Two of these sit in every planetary gearhead, so 4,000 are needed a year. Each holds three hardened 2.01 mm pins, equally spaced 6.3 mm from the axis, on which 2 mm wide planets run behind it. It also holds the next stage's sun gear by a 5.02 mm h5 hub, 2 mm long, and must pass up to 256 mNm from the pins to that hub. Planets run on both sides with 2.2 mm between the two rows, inside ring teeth with an 18.4 mm inner diameter. The planets share the load only if the pins are placed accurately.

The load is small: 256/(3 × 6.3) = 13.5 N on each pin. A plain disc of free-cutting steel carries it, turned from bar.

It is 2 mm thick, which leaves 0.1 mm to the planets on either side, and 17.8 mm across, which leaves 0.3 mm to the ring's teeth.

The middle is bored to 5 mm for a 0.02 mm press on the sun's hub. At the loosest tolerances 0.007 mm remains, which still holds about 0.7 Nm at a friction of 0.1. Chamfers of 0.15 mm lead the hub in.

The three pin holes are 2 mm, a 0.01 mm press. They are reamed in one set-up and held within 0.03 mm of position to the bore, since an error there loads one planet more than the others. Tumbling removes the burrs.

CAD program (CadQuery, mm):

```python
"""Carrier."""

import cadquery as cq

FINE_EDGE = 0.15
MODULE = 0.3
TEETH = 21
PLANETS = 3
CARRIER_T = 2
CARRIER_D = 17.8
SUN_HUB_D = 5
PIN_HOLE = 2
ORBIT = MODULE * TEETH

result = (
    cq.Workplane("XY")
    .circle(CARRIER_D / 2)
    .circle(SUN_HUB_D / 2)
    .extrude(CARRIER_T)
    .edges("%CIRCLE")
    .edges(cq.selectors.RadiusNthSelector(0))
    .chamfer(FINE_EDGE)
    .faces(">Z")
    .workplane(origin=(0, 0, CARRIER_T))
    .polarArray(ORBIT, 0, 360, PLANETS)
    .hole(PIN_HOLE)
)
```
